Behind a model helicopter's boom, an upright fin steadies the heading and meets the ground before the tail rotor does.

Datum: rear end of the boom, on its axis, 205 mm above the ground.

- Fixing: a flat vertical face 13 mm left of the axis, with M2.5 threads 21 mm forward of the datum, 9.5 mm above and below the axis.
- On the same face, a bearing plate runs rearward from 10 mm forward of the datum, 13 mm above and below the axis.
- Tail rotor: on the right side, shaft 33 mm behind the datum, sweeping a radius of 122 mm.
- Load: 20 N upward at the lowest point in a tail-down landing.
- Light, since it hangs far behind the centre of gravity; outdoors.
- 1,000 a year.

A flat plate is enough for a surface that only steadies and guards. It is routed from 2 mm phenolic laminate, which is light and needs no forming tool.

The fin reaches 171 mm below the boom's axis. The rotor reaches 122 mm, so the fin touches first by 49 mm, and its tip still stands 34 mm off level ground. A notch goes round the bearing plate with 2 mm in front and 1 mm below, so both parts can lie on the same face.

A 20 N push at the tip acts about 87 mm behind the screws. Over their 19 mm spacing that is 92 N a screw, or 18 MPa on the hole edges.

Three windows cut weight and side area, and leave strips at least 7 mm wide. Outer corners have a 4 mm radius and window corners 3 mm, to suit the router and avoid cracks.

The model, in CadQuery:

```python
"""Vertical fin. Drawn flat about the boom's rear end: x points forward, y up, and z to the right from 15 mm left of the boom's axis.
The points of outline and windows are given from the main shaft's axis, 786 mm ahead of the boom's rear end, and from the ground."""

import cadquery as cq

BOOM_Z = 205
PLATE = 2
BOOM_REAR = -786
CASE_SCREW = 9.5
CASE_FIN_HOLES = [(21, -CASE_SCREW), (21, CASE_SCREW)]
FIN_OUTLINE = [(-858, 34), (-832, 36), (-800, 70), (-716, 196), (-724, 218), (-711, 247), (-736, 259), (-766, 238), (-774, 220), (-774, 191), (-795, 191)]
FIN_WINDOWS = [[(-790, 182), (-744, 182), (-766, 148), (-804, 145)], [(-808, 134), (-773, 137), (-806, 87), (-826, 85)], [(-756, 235), (-735, 250), (-721, 244), (-732, 224), (-758, 224)]]


def outline(points, radius):
    """A plate of closed outline with its corners rounded."""
    return cq.Workplane("XY").polyline(points).close().extrude(PLATE).edges("|Z").fillet(radius)


def local(points):
    return [(y - BOOM_REAR, z - BOOM_Z) for y, z in points]


fin = outline(local(FIN_OUTLINE), 4)
for window in FIN_WINDOWS:
    fin = fin.cut(outline(local(window), 3))
fin = fin.faces(">Z").workplane(origin=(0, 0, 0)).pushPoints(CASE_FIN_HOLES).hole(2.7)

result = fin
```
